- Carries a tilting camera and its servo behind an ROV's dome, in dry air.
- Datum: the front face of a ring-shaped web, on its centre. Two tapped M3 holes, 35 mm above and below; a wall of 40 mm radius around.
- Tilt axis: crosswise, 40 mm ahead. Plastic journals, 11.9 mm to port and 7.9 mm to starboard, have shoulders 35.6 mm apart that run outside this part.
- The camera's cradle between them is 31 mm wide and sweeps 17.5 mm behind the axis.
- Servo: shaft parallel to the tilt axis, 14.5 mm ahead of the datum. Case 22.8 x 12.2 mm, its middle 5.3 mm below the shaft. Its ears seat 17.5 mm to port, with 2 mm tapping screws 19.2 mm below and 8.6 mm above the shaft.
- Camera and servo leads pass rearward near the centre.
- Gear force on the port journal's part: 19 N, 30.7 mm to port of the centre. 50 a year.

Two bearings, a servo seat and a flat base make a U, which 1.5 mm sheet gives with two bends. It is laser-cut from 5052, which bends well.

The U is 35 mm wide outside, so the servo's ears seat at 17.5 mm and the shoulders keep 0.6 mm of float. Inside it is 32 mm, which leaves the cradle 0.5 mm a side. The pivot holes, 12 and 8 mm, are drilled and reamed after bending, because bends would spoil their common axis. The gear force acts outside the arms, so the larger journal takes 19 x 47.5 / 33.5 = 27 N, or 27 / (11.9 x 1.5) = 1.5 MPa.

The arms are 38 mm deep at the base, enough for metal around the servo's 23.3 x 12.7 mm opening and its screws. Further out they taper to 27 mm at the pivots.

Two ears on the base reach the M3 screws and stay inside the 40 mm wall. A window of 16 x 22 mm in the base passes both leads.

The model, in CadQuery:

```python
"""Camera yoke. Its origin is the centre of the web's front face; x points to port, y up, z forward."""

import cadquery as cq

HULL_L = 284
SPIGOT_L = 18
COLLAR_SEAT = 14
COLLAR_WEB = (-SPIGOT_L, 4 - SPIGOT_L)
DOME_SKIRT = 12
SHEET = 1.5
TILT_AT = HULL_L / 2 + COLLAR_SEAT + DOME_SKIRT
YOKE_W, YOKE_ARM, YOKE_NOSE, YOKE_SCREW_R, YOKE_WINDOW = 35, (-24, 14), 10, 35, (16, 22)
GEAR_MODULE = 1
PINION_TEETH = 17
WHEEL_TEETH = 34
GEAR_CENTRES = GEAR_MODULE * (PINION_TEETH + WHEEL_TEETH) / 2
WHEEL_JOURNAL = 12
PIVOT_JOURNAL = 8
SERVO_CASE = (22.8, 12.2)
SERVO_AXIS = 6.1
SERVO_HOLES = (-19.2, 8.6)
TAPPING_PILOT = 1.6

YOKE_AT = HULL_L / 2 + COLLAR_WEB[1]
YOKE_SCREWS = [(0, YOKE_SCREW_R), (0, -YOKE_SCREW_R)]
YOKE_PIVOT = TILT_AT - YOKE_AT
YOKE_SERVO = (YOKE_W / 2, 0, YOKE_PIVOT - GEAR_CENTRES)

low, high = YOKE_ARM
knee, tip = YOKE_PIVOT - GEAR_CENTRES + 10, YOKE_PIVOT + YOKE_NOSE


def bent_block(width, bottom, radius):
    """A block up to the yoke's tip, rounded along its two lower bends."""
    return (
        cq.Workplane("XY", origin=(0, 0, bottom))
        .box(width, 2 * YOKE_SCREW_R, tip - bottom, centered=(True, True, False))
        .edges("|Y and <Z")
        .fillet(radius)
    )


# every bend is on a radius of one thickness
channel = bent_block(YOKE_W, 0, 2 * SHEET).cut(bent_block(YOKE_W - 2 * SHEET, SHEET, SHEET))

arms = (
    cq.Workplane("YZ")
    .polyline([(low, 0), (high, 0), (high, knee), (YOKE_NOSE, tip), (-YOKE_NOSE, tip), (low, knee)])
    .close()
    .extrude(YOKE_W, both=True)
    .edges("|X")
    .edges(">Z or (<Y and >>Z[-2])")
    .fillet(6)
)

right = [(6, -YOKE_SCREW_R - 4), (11, low), (11, high), (6, YOKE_SCREW_R + 4)]
web = (
    cq.Workplane("XY")
    .polyline(right + [(-x, y) for x, y in reversed(right)])
    .close()
    .extrude(SHEET)
    .edges("|Z")
    .edges("<Y or >Y")
    .fillet(2)
)

window = cq.Workplane("XY").rect(*YOKE_WINDOW).extrude(SHEET).edges("|Z").fillet(4)
screws = cq.Workplane("XY").pushPoints(YOKE_SCREWS).circle(3.4 / 2).extrude(2 * SHEET, both=True)

yoke = channel.intersect(arms).union(web).cut(window).cut(screws)

for side, d in ((1, WHEEL_JOURNAL), (-1, PIVOT_JOURNAL)):
    journal = (
        cq.Workplane("YZ", origin=(side * YOKE_W / 2, 0, YOKE_PIVOT))
        .circle(d / 2)
        .extrude(2 * SHEET, both=True)
    )
    yoke = yoke.cut(journal)

servo_case = (
    cq.Workplane("YZ", origin=YOKE_SERVO)
    .center(SERVO_AXIS - SERVO_CASE[0] / 2, 0)
    .rect(SERVO_CASE[0] + 0.5, SERVO_CASE[1] + 0.5)
    .extrude(2 * SHEET, both=True)
)
servo_holes = (
    cq.Workplane("YZ", origin=YOKE_SERVO)
    .pushPoints([(x, 0) for x in SERVO_HOLES])
    .circle(TAPPING_PILOT / 2)
    .extrude(2 * SHEET, both=True)
)
yoke = yoke.cut(servo_case).cut(servo_holes)

result = yoke
```
